We need the sliding block that catches a robot's base rotation at the end of its travel. It lies in a trough in an aluminium casting, 199 long, 30.5 wide and 30.5 mm deep. Take the middle of the trough's floor as datum. An 8 mm steel cover closes the trough, with a slot 19 wide and 130 long down its middle.

A steel tab on the turning part sweeps over the cover, between 47.5 and 57.5 mm above the floor, and from 11 mm inboard of the trough's middle line to 2 outboard. Its carrier, above it, ends 15 mm inboard. At the stop its flank stands square across the trough, 7 mm from the middle, on either side.

Each end of the block pushes a tube, 20 mm outside, on the trough's axis 15 mm up. The tubes' inner ends stand 24 mm from the middle. The tab pushes with 14 kN in normal use and 27 kN in a crash, when the block travels 45 mm. 120 a year.

The block must slide freely, pass its push to a tube and reach up through the cover without tipping out. The body is 56 × 30 × 30 mm, so it has 0.5 mm of play in the trough and is held down by the cover on both sides of the slot. A socket 20.2 mm wide and 4 deep in each end centres the tube.

The horn is 18 mm wide for the 19 mm slot. Its foot is 36 long, which with 45 mm of travel each way needs 126 of the slot's 130. The foot stops 2 mm under the tab. The tip is 14 long, to meet the flank at 7 mm, and ends 1 mm below the carrier's level.

The tip's root is the weakest section: 27 kN × 6.5 mm over 18 × 14² / 6 gives about 300 MPa. That calls for 42CrMo4 rather than mild steel. It is milled from a squared block in three set-ups, then blackened against rust.

The part in CadQuery (millimetres):

```python
"""Stop block."""

import cadquery as cq

BASE_H = 160
BOX_H = 153
TROUGH_W = 30.5
KEEPER_T = 8
TROUGH_FLOOR = BOX_H - KEEPER_T - TROUGH_W
R1_LOW = 172
BLOCK_L = 56
BLOCK_W = 30
SLEEVE_SUNK = 4
STOP_SLEEVE = (20, 1.5, 68)
HORN_W, HORN = 18, [(36, BASE_H - TROUGH_FLOOR), (14, R1_LOW - 1 - TROUGH_FLOOR)]  # its foot and its tip: length, height

block = cq.Workplane("XY").rect(BLOCK_L, BLOCK_W).extrude(BLOCK_W)
for length, height in HORN:
    block = block.union(
        cq.Workplane("XY").rect(length, HORN_W).extrude(height).edges("|Z").fillet(1)
    )
for end in (">X", "<X"):
    block = (
        block.faces(end)
        .workplane(origin=(0, 0, BLOCK_W / 2))
        .hole(STOP_SLEEVE[0] + 0.2, SLEEVE_SUNK)
    )

result = block
```
